This is the upper half of the hard body inside a fur-covered pet robot. Datum: centre line, parting plane, at the head's nod axis; y runs to the rump, z up; mm.

- Lower shell: rim 101.4 wide, y 12 to 109.7, with a lip 1.2 high and 0.95 thick, set in 0.65. Its posts take 2 mm screws from above at (±41, 44) and (±40, 78).
- Speaker: 28 across, cone 24, facing up, rim at (0, 62, 41).
- Six foil touch pads, 16 across, under the back at (±22, 39), (±27, 62), (±21, 85).
- Front: the neck's frame fills x ±18 up to z 8.1 and is pushed up when a hand lifts the head. Leads cross it at x −9 to 3, up to z 11.
- Rear, centred on z 0: USB-C grip 12.35 × 6.5 at x −15.5; button 10 across at x 0.
- The coat allows 104 × 100 × 50 high.
- It encloses a lithium cell: UL 94 V-0.
- 20,000 a year.

A thin dome with many seats inside, 20,000 times a year, means injection moulding, and the cell calls for PC-ABS V0. The wall is 1.6 mm and everything draws along z.

The rim is rebated for the lower shell's lip with 0.05 mm of play. That would leave only 0.6 mm of wall outside the lip, so a bead 3 mm high thickens it to 0.9 mm, enough to fill.

The screws sit at the bottom of wells, on 2 mm floors at the parting, so 8 mm screws reach the posts, though the dome is about 29 mm high there. Foil won't bond well to a double curve, so each touch pad gets a flat land. The speaker drops into a ring with a 28.2 mm recess, under 19 holes of 3.2 mm that open about a third of the cone's area.

Neck window, port and button hole are cut half into this shell, open at the parting, so none needs a slide. The window's top edge is 0.1 mm over the neck's frame and holds it down.

The model, in CadQuery:

```python
"""Back shell. The parting plane, the brief's z = 0, lies at z = 40 here."""

import math
import cadquery as cq

NOD_Z = 40
BODY_HALF, FLANK_Z, BACK_Z = 57, NOD_Z, 95
BODY_FULL = 2.1
BODY_Y = 66
RUMP_DEPTH = 50
RUMP_FULL = 2.6
SHELL_IN = 6.3
WALL, SHELL_T, RIB, LIP_H, LIP_T, LIP_PLAY = 2, 1.6, 1.6, 1.2, 0.95, 0.05
ROOM_IN = SHELL_IN + SHELL_T
BEAD_IN, BEAD_H = 6, 3  # a bead round each rebate keeps its wall thick enough to fill
DRAFT = 0.7
LEAN = 0.026
CLEAR_D = 2.3
WELL_D = 4.6
LEAD_IN = 0.3
SERVO_W = 12.2
CHEST_Y, CHEST_ROUND, CROWN_CUT, PLAN_FULL = 12, 34, 0.98, (2.4, 4.5)
BODY_SCREWS = [(s * x, y) for s in (-1, 1) for x, y in ((41, 44), (40, 78))]
NECK_WINDOW_W, NECK_WINDOW_H = 44, SERVO_W + 2 * WALL + 0.2  # its edges seat the neck's frame
LEAD_NOTCH = (-10.5, 4.5, 13)  # from x, to x, above the parting
PORT_X, PORT_W, PORT_H = -15.5, 13, 7.5  # takes the grip of a USB-C plug
BUTTON_D = 10
SPEAKER_Y = 62
SPEAKER_Z = 81
SPEAKER_D = 28
SPEAKER_OPEN = 24
GRILLE_D = 3.2
GRILLE_PITCH = 4.8
ELECTRODE_D = 16
LAND_H = 1.7
BACK_TOUCH = [(s * x, y) for s in (-1, 1) for x, y in ((22, 39), (27, 62), (21, 85))]
UP = cq.Vector(0, 0, 1)
DOWN = cq.Vector(0, 0, -1)


def post(at, way, d, length, draft=DRAFT):
    """A round post or core pin, d across at its start; with draft it grows along the way, with less than none it narrows."""
    return cq.Solid.makeCone(d / 2, d / 2 + length * math.tan(math.radians(draft)), length, cq.Vector(*at), way)


def at_screws(z, shape):
    """The shape, repeated at each body screw."""
    return cq.Workplane("XY", origin=(0, 0, z)).pushPoints(BODY_SCREWS).eachpoint(lambda loc: shape.moved(loc), True)


def rib(x0, x1, y0, y1, height, draft=DRAFT):
    """A drafted block that stands 3 below the parting."""
    return (
        cq.Workplane("XY", origin=(0, 0, FLANK_Z - 3))
        .moveTo((x0 + x1) / 2, (y0 + y1) / 2)
        .rect(x1 - x0, y1 - y0)
        .extrude(height, taper=draft)
    )


def oval(angle, full):
    c, s = math.cos(angle), math.sin(angle)
    r = (abs(c) ** full + abs(s) ** full) ** (-1 / full)
    return r * c, r * s


def drop(r, full):
    """The other side of a unit oval."""
    return max(1 - abs(r) ** full, 0) ** (1 / full)


def steps(a, b, count):
    return [a + (b - a) * k / count for k in range(count + 1)]


def girth(half, below, above, full, count):
    """A section about its widest line."""
    angles = [2 * math.pi * k / count - math.pi / 2 for k in range(count)]
    return [(half * c, s * (above if s > 0 else below)) for c, s in (oval(a, full[math.sin(a) < 0]) for a in angles)]


def hoop(ring):
    """A smooth closed wire, drawn in arcs of twelve points."""
    n = len(ring)

    def way(k):
        return (ring[(k + 1) % n] - ring[k - 1]) * 0.5

    return cq.Wire.assembleEdges([
        cq.Edge.makeSpline(
            [ring[i % n] for i in range(k, k + 13)],
            tangents=[way(k), way((k + 12) % n) * 0.98],
            parameters=list(range(13)),
            scale=False,
        )
        for k in range(6, n, 12)
    ])


def body_contour(less, d):
    """The outline of the upper body shell at d of its height."""
    high = BACK_Z - FLANK_Z - less
    lean = LEAN * high * d
    front = BODY_Y - CHEST_Y - less + SHELL_IN - CHEST_ROUND * (1 - drop(d, 3))
    plan = girth((BODY_HALF - less) * drop(d, BODY_FULL) - lean, front - lean, (RUMP_DEPTH - less) * drop(d, RUMP_FULL) - lean, PLAN_FULL, 48)
    return hoop([cq.Vector(x, BODY_Y + y, FLANK_Z + high * d) for x, y in plan])


def body_dome(less):
    heights = [oval(a, BODY_FULL)[1] for a in steps(0, math.atan2(CROWN_CUT, drop(CROWN_CUT, BODY_FULL)), 12)]
    return cq.Solid.makeLoft([body_contour(less, d) for d in heights])


def body_rim(less, height):
    """A straight slab on the parting, that far under the skin."""
    return cq.Workplane(obj=cq.Solid.extrudeLinear(body_contour(less, 0), [], UP * height))


def land(dome, x, y):
    """The flat land for an electrode where a vertical line meets the inside of the shell."""
    line = cq.Edge.makeLine(cq.Vector(x, y, FLANK_Z + 1), cq.Vector(x, y, BACK_Z + 5))
    hit = max(line.intersect(dome).Vertices(), key=lambda v: v.Z)
    point = hit.Center()
    out = min(dome.Faces(), key=lambda f: f.distance(hit)).normalAt(point).normalized()
    if out.z < 0:
        out = out * -1
    return cq.Solid.makeCone(ELECTRODE_D / 2 + 0.5, ELECTRODE_D, 2 * LAND_H, point - out * LAND_H, out)


grille = [(GRILLE_PITCH * (i + j / 2), GRILLE_PITCH * j * math.sqrt(3) / 2) for i in range(-2, 3) for j in range(-2, 3) if abs(i + j) < 3]
screw_posts = at_screws(FLANK_Z, post((0, 0, 0), UP, WELL_D + 2 * RIB, 50))

# the room inside the shell
dome = body_dome(ROOM_IN)
room = cq.Workplane(obj=dome)
for x, y in BACK_TOUCH:
    room = room.cut(land(dome, x, y))
seat = (
    cq.Workplane(obj=post((0, SPEAKER_Y, SPEAKER_Z - 2), UP, SPEAKER_D + 2.6, 12))
    .cut(post((0, SPEAKER_Y, SPEAKER_Z), DOWN, SPEAKER_D + 0.2, 2))
    .cut(post((0, SPEAKER_Y, SPEAKER_Z), UP, SPEAKER_OPEN + 1, 12, -DRAFT))
)
room = room.cut(screw_posts).cut(seat)

# the shell with its bead and rebate
rebate = body_rim(ROOM_IN - LIP_T - LIP_PLAY, LIP_H + 0.1).cut(screw_posts)
shell = (
    cq.Workplane(obj=body_dome(SHELL_IN))
    .union(body_rim(BEAD_IN, BEAD_H))
    .cut(rebate)
    .cut(room)
)

# screw wells, and clearance holes with their lead-in
shell = (
    shell.cut(at_screws(FLANK_Z + WALL, post((0, 0, 0), UP, WELL_D, 50)))
    .cut(cq.Workplane("XY", origin=(0, 0, FLANK_Z)).pushPoints(BODY_SCREWS).circle(CLEAR_D / 2).extrude(WALL))
    .cut(at_screws(FLANK_Z, post((0, 0, 0), UP, CLEAR_D + 2 * LEAD_IN, LEAD_IN + 0.1, -45)))
)

# speaker grille
shell = shell.cut(
    cq.Workplane("XY", origin=(0, SPEAKER_Y, SPEAKER_Z)).pushPoints(grille).circle(GRILLE_D / 2).extrude(12)
)

# the neck's window, the port and the button's hole, each half in either shell
shell = (
    shell.cut(rib(-NECK_WINDOW_W / 2, NECK_WINDOW_W / 2, -20, CHEST_Y + 10, 3 + NECK_WINDOW_H / 2, 3))
    .cut(rib(*LEAD_NOTCH[:2], -19, CHEST_Y + 9, 3 + LEAD_NOTCH[2], 3))
    .cut(rib(PORT_X - PORT_W / 2 - 0.2, PORT_X + PORT_W / 2 + 0.2, 103, 140, 3 + PORT_H / 2, 3))
    .cut(cq.Workplane("XZ", origin=(0, 104, FLANK_Z)).circle((BUTTON_D + 0.5) / 2).extrude(-36))
)

result = shell
```
